Design the disc of a robot's drive wheel, which joins a hub to a soft tyre. Axial sizes run outward from the disc's inner face.

- Hub: a hexagon 14.287 mm across flats enters 2.5 mm, and an M8 thread goes on through the disc.
- Clamping cap: its flange is 24 mm in diameter and must bear at 5 mm from the inner face.
- Tyre: 4 mm wide, with a free bore of 54 mm and a free outside of 62 mm. It needs about 2 mm of stretch on its bore and must stay on sideways.
- The tyre has six inward lugs at 60 degree spacing, 2.8 mm wide and 2.5 mm long. They must carry the drive.
- Torque is up to 0.11 N m and load up to 110 N.
- The wheel must not be wider than 7 mm.
- Two discs a year; dry indoor use.

A hexagon pocket, a rim groove and open slots in one small piece suit printing in nylon powder, which needs no supports and no tooling for two discs.

The groove is 56 mm in diameter, which stretches the 54 mm tyre by the 2 mm asked. It is 4 mm wide between two 1 mm lips, so the disc is 6 mm thick. The lips reach 60.5 mm, below the tyre's 62 mm, so only the tyre touches the floor.

Six radial slots, 3 mm wide, open through the rim. The lugs drop in with 0.2 mm of play, and the torque passes by shape instead of by friction alone.

In the middle, the pocket is 14.49 mm across flats and 2.5 mm deep, with a chamfered mouth. An 8.4 mm bore clears the thread. A recess of 25 mm, 1 mm deep, puts the cap's seat at 5 mm and leaves 2.5 mm of nylon to clamp.

Six curved slots and six 4.1 mm holes complete the pattern.

CAD program (CadQuery, mm):

```python
"""Wheel disc."""

import math

import cadquery as cq

WHEEL_D = 62
TYRE_T, TYRE_W, TYRE_STRETCH = 4, 4, 2
DISC_D, DISC_T, DISC_BORE = 60.5, 6, 8.4
TYRE_BORE = WHEEL_D - 2 * TYRE_T
GROOVE_D = TYRE_BORE + TYRE_STRETCH  # TYRE_BORE is the tyre's free bore
RECESS_D, RECESS = 25, 1
SECTORS = 6
ARC_SLOT_R, ARC_SLOT_W, ARC_SLOT_ANGLE = 22.5, 4, 24
RIM_SLOT_R, RIM_SLOT_W = 21, 3
DISC_HOLE_R, DISC_HOLE_D = 16.5, 4.1
HUB_AF = 14.287
HUB_SEAT = 2.5
HUB_PLAY = 0.2
LEAD_IN = 0.3


def polar(radius, angle):
    return radius * math.cos(math.radians(angle)), radius * math.sin(math.radians(angle))


rim, lip = DISC_D / 2, (DISC_T - TYRE_W) / 2
disc = (
    cq.Workplane("XZ")
    .polyline([
        (DISC_BORE / 2, 0), (rim, 0), (rim, lip), (GROOVE_D / 2, lip), (GROOVE_D / 2, DISC_T - lip), (rim, DISC_T - lip),
        (rim, DISC_T), (RECESS_D / 2, DISC_T), (RECESS_D / 2, DISC_T - RECESS), (DISC_BORE / 2, DISC_T - RECESS)])
    .close()
    .revolve(360, (0, 0, 0), (0, 1, 0))
)
hexagon = cq.Workplane("XY").polygon(6, (HUB_AF + HUB_PLAY) / math.cos(math.pi / 6)).extrude(HUB_SEAT)
disc = disc.cut(hexagon).faces("<Z").edges("%LINE").chamfer(LEAD_IN)

inner, outer, half = ARC_SLOT_R - ARC_SLOT_W / 2, ARC_SLOT_R + ARC_SLOT_W / 2, ARC_SLOT_ANGLE / 2
arc_slot = (
    cq.Workplane("XY")
    .moveTo(*polar(outer, -half))
    .threePointArc((outer, 0), polar(outer, half))
    .tangentArcPoint(polar(inner, half), relative=False)
    .threePointArc((inner, 0), polar(inner, -half))
    .tangentArcPoint(polar(outer, -half), relative=False)
    .close()
    .extrude(DISC_T)
)
for i in range(SECTORS):
    disc = disc.cut(arc_slot.rotate((0, 0, 0), (0, 0, 1), i * 360 / SECTORS))

rim_slots = (
    cq.Workplane("XY")
    .polarArray(rim, 180 / SECTORS, 360, SECTORS)
    .slot2D(2 * (rim - RIM_SLOT_R) + RIM_SLOT_W, RIM_SLOT_W)
    .extrude(DISC_T)
)
disc_holes = (
    cq.Workplane("XY")
    .polarArray(DISC_HOLE_R, 0, 360, SECTORS)
    .circle(DISC_HOLE_D / 2)
    .extrude(DISC_T)
)

result = disc.cut(rim_slots).cut(disc_holes)
```
